- Floor of the fixed cradle that carries a draw-out circuit breaker, 75 kg in all. Indoors, 2000 a year.
- Datum (mm): x from the middle, y back from the breaker's front, z up from the cubicle floor.
- Cubicle: four M10 at x ±132.5, y 113 and 288.
- Side plates: inner faces at x ±164.46, but ±172.96 forward of y 80. M8 at y 254, z 19 and y 54, z 35; M10 earth bolt at y 130, z 17.
- Plastic front bar on a face at y 30: M5 at x/z −136.5/26.5, 139/33, 139/14.
- Through that face: sleeve Ø19.05 at 0/20, crank Ø14.3 at −100/18, pointer arm round −44/20, 4.76 mm padlock slide at x 48.5 from z 13 up. Also the breaker's two rail grips, 3.04 mm thick, at x ±154.5 to ±157.5 from z 35 up.
- The breaker draws out 274 mm forward over that face, and keeps above z 44. Racked in, its weight falls behind y 146.
- Two drive lugs, feet 14 × 9.53, at x 0, y 92.8 and 145.1. A tie bar above takes their thrust.
- Earth spring: M6 at x −130.5 and −115.5, y 143.

The cubicle bolts and drive lugs need a flat floor, while the side plates and front bar need upright faces. One sheet gives all of these: 3.04 mm DC01, laser-cut, folded and zinc-plated, with no press tool to pay for at 2000 a year.

- **Side flanges:** three stand on each side. The rear two are 38 mm high. The front one is 46 mm, because its bolt sits at z 35. It stops 0.3 mm short of the side plate, so the rear two alone seat that plate.
- **Front wall:** it is 41 mm high over most of its width. M5 threads in the sheet, 3.04/0.8 = 3.8 pitches deep, hold the bar without nuts. The padlock slot is open at the top, so the slide drops in from above. A 20 mm hole passes the 19.05 mm sleeve.
- **Lug windows:** at 14.2 × 9.73 mm they place the lugs within 0.2 mm before welding.
- **Floor bolts:** with the breaker in, 75 kg puts about 75 × 9.81/4 = 184 N on the floor at each. Drawn out, the breaker hangs ahead of the base, which bears from y 36 back, and the rear bolts are pulled. Even with all 75 kg at y 146 − 274 = −128, that is 736 × (36 + 128)/(288 − 36)/2 = 240 N each, which is little for an M10. Unbolted, the cradle may tip, so it must be bolted down before the breaker is drawn out.

The model, in FreeCAD:

```python
"""Base."""

import math
import FreeCAD as App
import Part
from FreeCAD import Vector


def polar(radius, angle, centre=(0, 0)):
    return centre[0] + radius * math.cos(math.radians(angle)), centre[1] + radius * math.sin(math.radians(angle))


def heading(p, q):
    return math.degrees(math.atan2(q[1] - p[1], q[0] - p[0]))


def meet(p, r, q, s, side):
    """The pin that joins an arm r about p to an arm s about q, left (1) or right (-1) of the line from p to q."""
    d = math.dist(p, q)
    return polar(r, heading(p, q) + side * math.degrees(math.acos((r * r + d * d - s * s) / (2 * r * d))), p)


T3 = 3.04
T5 = 4.76
T10 = 9.53
SIDES = (-1, 1)
HALF_WIDTH = 187.5
SIDE_OUT = 167.5
SIDE_IN = SIDE_OUT - T3
JOG_HIGH = 8.5
BASE_BOLT, NOSE_BOLT, EARTH_BOLT = (254, 19), (54, 35), (130, 17)
BASE_FRONT, BASE_BACK, BASE_LIP = 30, 338, 45
NOSE_FLANGE = SIDE_IN + JOG_HIGH - 0.3  # set back, so that the two rear flanges seat the side plate
BASE_FLANGES = ((SIDE_IN, 38, (108, 170)), (SIDE_IN, 38, (245, BASE_BACK)), (NOSE_FLANGE, 46, (43.5, 80)))  # x, height and span
BASE_SLOTS, RAIL_GATE, POINTER_WINDOW = [(s * 180, 25) for s in SIDES], (147, 160, 22), (-58, -36, 12.5, 33)
FLOOR_HOLES = [(s * 132.5, y) for s in SIDES for y in (113, 288)]  # floor fixing 265 x 175
EARTH_X = -123
EARTH_STUDS = [(EARTH_X + s * 7.5, 143) for s in SIDES]
BAR_SCREWS = ((-136.5, 26.5), (139, 33), (139, 14))
STOWAGE = (-100, 18)
PADLOCK_X = 48.5
STROKE = 46
SCREW_Z = 20
CAM_PIVOT = (168, 108)
DRIVE_PIN = (174, 138)
PINION_MODULE = 2
PINION_TEETH = 18
PINION_R = PINION_MODULE * PINION_TEETH / 2
FORK_ANGLE = heading(CAM_PIVOT, DRIVE_PIN)
DRIVE_R = 6
LOBE = (33.5, -18.6)
LOBE_R = 12
LOBE_OUT = heading(CAM_PIVOT, meet(CAM_PIVOT, math.hypot(*LOBE), (DRIVE_PIN[0] - STROKE, DRIVE_PIN[1]), LOBE_R + DRIVE_R, -1))
LOBE_IN = FORK_ANGLE + heading((0, 0), LOBE)
CAM_SWING = LOBE_OUT - LOBE_IN
NUT_TRAVEL = math.radians(CAM_SWING) * PINION_R
FRONT_LUG_Y = 88
NUT_LONG = 19.05
NUT_Y = FRONT_LUG_Y + T10 + NUT_TRAVEL
REAR_LUG_Y = NUT_Y + NUT_LONG


def outline(*corners):
    """A polygon; a third number rounds that corner."""
    points = [Vector(c[0], c[1], 0) for c in corners]
    bends = []
    for i, (p, c) in enumerate(zip(points, corners)):
        radius = c[2] if len(c) > 2 else 0
        if not radius:
            bends.append((p,))
            continue
        a = (points[i - 1] - p).normalize()
        b = (points[(i + 1) % len(points)] - p).normalize()
        half = a.getAngle(b) / 2
        setback = radius / math.tan(half)
        middle = p + (a + b).normalize() * (radius / math.sin(half) - radius)
        bends.append((p + a * setback, middle, p + b * setback))
    edges = []
    for i, bend in enumerate(bends):
        edges.append(Part.LineSegment(bends[i - 1][-1], bend[0]).toShape())
        if len(bend) == 3:
            edges.append(Part.Arc(*bend).toShape())
    return Part.Face(Part.Wire(edges))


def both_sides(*corners):
    """An outline from its right half."""
    return outline(*corners, *[(-c[0], *c[1:]) for c in reversed(corners)])


def rect(u0, u1, v0, v1, radius=0):
    return outline((u0, v0, radius), (u1, v0, radius), (u1, v1, radius), (u0, v1, radius))


def rects(wide, high, *centres, radius=0):
    return [rect(u - wide / 2, u + wide / 2, v - high / 2, v + high / 2, radius) for u, v in centres]


def discs(across, *centres):
    return [Part.Face(Part.Wire([Part.makeCircle(across / 2, Vector(u, v, 0))])) for u, v in centres]


def folded(thick, *points):
    """The section of bent sheet: the points follow one face, and the metal lies to their left."""
    radius = thick
    ways = [heading(p, q) for p, q in zip(points, points[1:])]
    near, far = [], []
    for p, a, b in zip(points, ways[:1] + ways, ways + ways[-1:]):
        bend = (b - a + 180) % 360 - 180
        radii = (0, 0) if abs(bend) < 1e-6 else (radius + thick, radius) if bend > 0 else (radius, radius + thick)
        near.append((*p, radii[0]))
        far.append((*polar(thick / math.cos(math.radians(bend / 2)), a + bend / 2 + 90, p), radii[1]))
    return outline(*near, *far[::-1])


def pad(axis, start, end, *faces):
    """Extrudes faces along an axis. They are drawn in (y, z) for X, (x, z) for Y and (x, y) for Z."""
    place = {
        "X": App.Placement(Vector(start, 0, 0), App.Rotation(Vector(1, 1, 1), 120)),
        "Y": App.Placement(Vector(0, end, 0), App.Rotation(Vector(1, 0, 0), 90)),
        "Z": App.Placement(Vector(0, 0, start), App.Rotation()),
    }[axis]
    solids = [face.extrude(Vector(0, 0, end - start)) for face in faces]
    for solid in solids:
        solid.Placement = place
    return solids


edge, wide, (inner, outer, sill) = SIDE_IN - 3 * T3, SIDE_IN + JOG_HIGH, RAIL_GATE

floor = pad("Z", 0, T3, rect(-edge, edge, BASE_FRONT + 8, BASE_BACK))[0]
sheets = pad("X", -HALF_WIDTH, HALF_WIDTH, folded(T3, (BASE_FRONT, BASE_LIP), (BASE_FRONT, 0), (BASE_FRONT + 10, 0)))
for x, high, span in BASE_FLANGES:
    sheets += pad("Y", *span, folded(T3, (-x, high), (-x, 0), (x, 0), (x, high)))
base = floor.multiFuse(sheets).removeSplitter()

front = ("Y", BASE_FRONT, BASE_FRONT + T3)
cuts = pad(*front, both_sides((inner, BASE_LIP - 4, 2), (inner, sill, 2), (outer, sill, 2), (outer, BASE_LIP + 1)))
cuts += pad(*front, *rects(6, 30, *BASE_SLOTS, radius=2), *discs(5, *BAR_SCREWS), *discs(20, (0, SCREW_Z)), *discs(16, STOWAGE))
cuts += pad(*front, rect(*POINTER_WINDOW, 2), *rects(T5 + 0.5, 40, (PADLOCK_X, SCREW_Z + 12.8)))
cuts += pad("X", -wide, wide, *discs(9, BASE_BOLT, NOSE_BOLT), *discs(11, EARTH_BOLT))
cuts += pad("Z", 0, T3, *discs(6, *EARTH_STUDS), *discs(11, *FLOOR_HOLES))  # bolts to the cubicle floor with M10
cuts += pad("Z", 0, T3, *rects(14.2, T10 + 0.2, *[(0, y + T10 / 2) for y in (FRONT_LUG_Y, REAR_LUG_Y)]))  # seats of the lead screw's lugs
for tool in cuts:
    base = base.cut(tool)

result = base.removeSplitter()
Part.show(result)
```
